Please design the piece that locks a plug-in power module into its shelf. Measure from the axis of the 2 mm cross pin it swings on.

- Guide cheeks: 1.4 mm apart.
- Rest: housing floor, 1.9 mm below the axis, 10 mm behind.
- Shelf floor: 0.5 mm below. Reach 3 mm under it and catch a slot edge 21 mm behind, against 100 N withdrawal. It must ride over the shelf's edge on insertion.
- Chassis slot: 3 mm wide, 16 to 30 mm behind.
- Coil spring, 3.5 mm bore: presses down with 2.7 to 6.7 N, 18.5 mm behind, seat 6 mm above.
- Handle tail, same axis: 3.1 to 5.8 mm right of the cheeks' middle. It arrives 12 mm behind and 9.2 mm above, then lifts the piece 20°.
- Handle's 2 mm pin: 8.5 mm straight above when shut. It clears the locked piece, but must be blocked, with up to 286 N rearward, while the piece rides on the shelf floor.

Dry indoor air; 50,000 a year.

Everything except the handle's tail works in one plane, so this is a flat profile with one bent tab. I stamp it from 1.2 mm DC01, which leaves 0.1 mm each side between the cheeks, then tumble and zinc plate it.

The tab is bent out to the right, with its underside 9.2 mm above the axis, where the tail arrives.

The tooth's front face leans 0.4 mm forward to its tip. A pull on the upper 2 mm of that face therefore presses the latch down instead of camming it out. Its rear is a ramp of about 31° that rides over the shelf's edge.

The top of that face stands 21.6 mm behind the axis, 0.6 mm behind the slot's edge. With the face starting right at the edge, the front tip would swing 20.9 mm from the axis and land 0.1 mm short of the slot, and when down it would stand 0.4 mm into the shelf. At 21.6 mm the tip swings √(21.2² + 3.5²) = 21.5 mm from the axis. It clears the edge by 0.5 mm as it starts to drop and by 0.2 mm when down. The ramp ends 28.6 mm behind the axis, still inside the chassis slot.

A horn stands 0.7 mm behind the handle's pin when locked. Riding on the shelf floor turns the latch about 8°, which brings the horn 1.2 mm forward into the pin's way.

With 286 N there, the tooth carries 286 × 8.5 / 21.5 = 113 N. The 6.8 mm deep arm sees about 190 MPa, within DC01's possible yield range, so I want a proof test.

A tapered prong centres the spring.

CAD program (CadQuery, mm):

```python
"""Latch. X runs to the rear (y in the notes below), Y up (z in the notes) and Z to the right; the pin's axis is at X 4, Y 4."""

import cadquery as cq
from math import cos, radians, sin, tan

BEZEL_D = 20
WALL = 2
DRAFT = 1
PLAY = 0.3
PIVOT = (4, 4)
LATCH_EYE = 2.15
AJAR = 30
RIB_Y = 7.5
TAIL = [(RIB_Y, 9), (19, 6), (19, 3.4), (RIB_Y, 2.7)]
LATCH_T = 1.2
LATCH_BEND = 1
TAB_Y = (15, 18.5)
TAB_L = 4.5
TOOTH_Y, TOOTH_DEPTH, TOOTH_HOOK, HEEL_Y = 25.6, 3, 0.4, 14     # hooked, so that a pull cannot cam the tooth out; 0.6 behind the slot's edge, so that the tip drops in
HORN_Y = 6.2
HORN_Z = 14.5
SPRING_Y = 22.5
SPRING_Z = 10
PRONG_L = 4.5
CASE_H = 126
CASE_Z = 66.5
SLOPE = tan(radians(DRAFT))


def turned(point, angle):
    """A point (y, z) turned about the pivot; a positive angle opens the handle."""
    y, z = point[0] - PIVOT[0], point[1] - PIVOT[1]
    c, s = cos(radians(angle)), sin(radians(angle))
    return PIVOT[0] + y * c - z * s, PIVOT[1] + y * s + z * c


TAB_Z = turned(TAIL[1], AJAR)[1]


def latch_plate(tab_top):
    """The latch's plate in (y, z), with the tab's root drawn up to tab_top."""
    floor, heel = CASE_Z - CASE_H / 2 + PLAY, WALL + (BEZEL_D - HEEL_Y) * SLOPE
    tooth = floor - PLAY - TOOTH_DEPTH
    points = [(PIVOT[0], 3.2), (HEEL_Y - 1, 3.2), (HEEL_Y, heel), (HEEL_Y + 3, heel), (HEEL_Y + 4.5, floor),
              (TOOTH_Y, floor), (TOOTH_Y - TOOTH_HOOK, tooth), (TOOTH_Y + 1.5, tooth), (TOOTH_Y + 7, floor), (TOOTH_Y + 7, 6),
              (SPRING_Y + 4, SPRING_Z), (SPRING_Y + 1.5, SPRING_Z), (SPRING_Y + 1.1, SPRING_Z + PRONG_L),
              (SPRING_Y - 1.1, SPRING_Z + PRONG_L), (SPRING_Y - 1.5, SPRING_Z), (TAB_Y[1], SPRING_Z),
              (TAB_Y[1], tab_top), (TAB_Y[0], tab_top), (TAB_Y[0], SPRING_Z), (HORN_Y + 3.8, SPRING_Z),
              (HORN_Y + 2, HORN_Z), (HORN_Y, HORN_Z), PIVOT]
    eye = cq.Workplane("XY").moveTo(*PIVOT).circle(2.3).extrude(LATCH_T)
    return cq.Workplane("XY").polyline(points).close().extrude(LATCH_T).union(eye)


# It turns on the right pivot pin, and the handle's tail lifts it by the bent tab. Its horn stands behind the handle's stop pin:
# while the tooth rides on the shelf's floor, the handle cannot click shut
root, bend_top = TAB_Z - LATCH_BEND, LATCH_T + LATCH_BEND
outer, inner = LATCH_BEND + LATCH_T, LATCH_BEND
diagonal = sin(radians(45))
tab = (
    cq.Workplane("YZ", origin=(TAB_Y[0], 0, 0))
    .moveTo(root, 0)
    .threePointArc((root + outer * diagonal, bend_top - outer * diagonal), (root + outer, bend_top))
    .lineTo(root + outer, bend_top + TAB_L)
    .lineTo(root + inner, bend_top + TAB_L)
    .lineTo(root + inner, bend_top)
    .threePointArc((root + inner * diagonal, bend_top - inner * diagonal), (root, LATCH_T))
    .close()
    .extrude(TAB_Y[1] - TAB_Y[0])
)
eye_hole = cq.Workplane("XY", origin=(0, 0, -1)).moveTo(*PIVOT).circle(LATCH_EYE / 2).extrude(LATCH_T + 2)

result = latch_plate(root).union(tab).cut(eye_hole)
```
